Outer covering for the left side of a cabinet's tube frame.

- Datum: y back from the cabinet's front, z up from the floor, in mm.
- Area: y 0 to 750, from the floor plate's underside, z 90, to the deck's, z 932.
- Frame behind it: posts at y 0 to 50, 510 to 560 and 700 to 750; between them, in both bays, a sill up to z 120 and a rail from z 902.
- Service panel: 456 × 778, centred at y 280, z 511, flush with the skin, 2 mm gaps all round.
- Fan: 120 square and 25 thick, bore 115.6, centred at y 621, z 531. Four M4 × 30 screws, 105 square, pass from inside into an outside grille.
- Console side: 1.5 mm sheet, meeting it edge to edge at y 0 from z 782 up.
- Load: fan and grille, under 0.3 kg.
- Wiped clean; alkaline splashes.
- 30 a year.

The frame carries the loads, so this part mainly has to cover, look flat and hold a light fan. I laser cut it from 1.5 mm DC01, 750 × 842 mm, and weld it to the frame. It is powder coated with the cabinet. It needs no folds, because tubes back it along its edges.

The opening is 460 × 782 mm, the panel plus 2 mm all round. It leaves strips 50 mm wide over the front post and 30 mm high at sill and rail.  The rear part, 240 mm wide, is welded to the middle and rear posts and braces that bay against racking.

The fan's hole is 114 mm, which leaves 97% of its bore open. Four 4.5 mm holes pass the screws. Through 25 mm of fan and 1.5 mm of sheet, 3.5 mm of each screw remains for the grille.

The sheet is as thick as the console's side, so the two meet flush.

CAD program (OpenSCAD, mm):

```openscad
// Side skin.

$fn = 96;

CLEAR_M4 = 4.5;  // clearance hole
SHEET = 1.5;
DEPTH = 750;
BASE_Z = [90, 95];
DECK_Z = [932, 935];
POST = 50;
SILL_H = 25;
RAIL_H = 30;
POST_Y = [25, 535, 725];
SILL_TOP = BASE_Z[1] + SILL_H;
RAIL_UNDER = DECK_Z[0] - RAIL_H;
BAY = POST_Y[1] - POST_Y[0] - POST;
BAY_MID = (POST_Y[0] + POST_Y[1]) / 2;
BAY_R = 2;
VENT_Y = 621;
VENT_Z = 531;
FAN_PITCH = 105;
FAN_HOLE = 114;

// Four places on a rectangle.
module corners(along, across) {
    for (x = [-1, 1] * along / 2, y = [-1, 1] * across / 2)
        translate([x, y]) children();
}

module rounded_rect(w, h, r) {
    offset(r = r) square([w - 2 * r, h - 2 * r], center = true);
}

// Drawn flat: x is the cabinet's depth, y its height over the floor.
module side_skin() {
    linear_extrude(SHEET)
        difference() {
            translate([0, BASE_Z[0]])
                square([DEPTH, DECK_Z[0] - BASE_Z[0]]);
            translate([BAY_MID, (SILL_TOP + RAIL_UNDER) / 2])
                rounded_rect(BAY, RAIL_UNDER - SILL_TOP, BAY_R);
            translate([VENT_Y, VENT_Z]) {
                circle(d = FAN_HOLE, $fn = 192);
                corners(FAN_PITCH, FAN_PITCH) circle(d = CLEAR_M4);
            }
        }
}

// The finished part's lower edge lies on y = 0, which is 90 over the floor.
translate([0, -BASE_Z[0], 0]) side_skin();
```
